- One of two uprights that carry a key bridge above a hand rail's socket.
- Datum: the axis of the socket, a horizontal cylinder of 12.5 mm diameter. The pillar stands on top, 4.5 mm from the cylinder's end, whose edge is rounded by 0.8 mm.
- Bridge: its underside is 29 mm above the datum. It is 2.5 mm thick, with a 3.4 mm hole, and is held by an M3 screw with an 8 mm shank, undone for service.
- Worst load: 40 N down on a lever carried by the bridge, 58 mm to one side of the pillar's axis, taken by one pillar alone.
- Handled daily with sweaty hands; silver-plated with the body.
- 400 a year.

The offset load sets the diameter. It bends the pillar with 40 x 58 = 2,320 N mm, and a 6 mm round, weakest where it is tapped, bears that at 2,320 / 19.9 = 117 MPa. Brazed nickel silver stands this with little to spare, and takes silver plate.

The pillar is turned from bar. Its foot widens to 7.2 mm for more brazed area. It can't go much further: the flat part of the socket ends 3.7 mm from the pillar's axis, and the foot reaches 3.6. The underside is hollowed to the socket's 12.5 mm diameter, so the pillar stands upright with an even braze gap.

The top is square at 29 mm and tapped M3, 8 mm deep. The screw enters 5.5 mm, nearly two diameters, and never bottoms.

The part in CadQuery (millimetres):

```python
"""Pillar."""

import cadquery as cq

RAIL_Z = 21
PILLAR = 6
RAIL_COLLAR = 12.5
BRIDGE_Z = 50


def coped(blank, *tubes):
    """The blank, hollowed to sit on tubes (diameter, z) that run along y."""
    for diameter, z in tubes:
        tube = cq.Workplane("XZ", origin=(0, 0, z)).circle(diameter / 2).extrude(15, both=True)
        blank = blank.cut(tube)
    return blank


def pillar_blank():
    top = BRIDGE_Z - RAIL_Z
    return (
        cq.Workplane("XZ")
        .polyline([
            (0, 5),
            (3.6, 5),
            (3.6, 6.9),
            (PILLAR / 2, 7.9),
            (PILLAR / 2, top),
            (1.5, top),
            (1.5, top - 8),  # M3
            (0, top - 8),
        ])
        .close()
        .revolve(360, (0, 0, 0), (0, 1, 0))
    )


result = coped(pillar_blank(), (RAIL_COLLAR, 0))
```
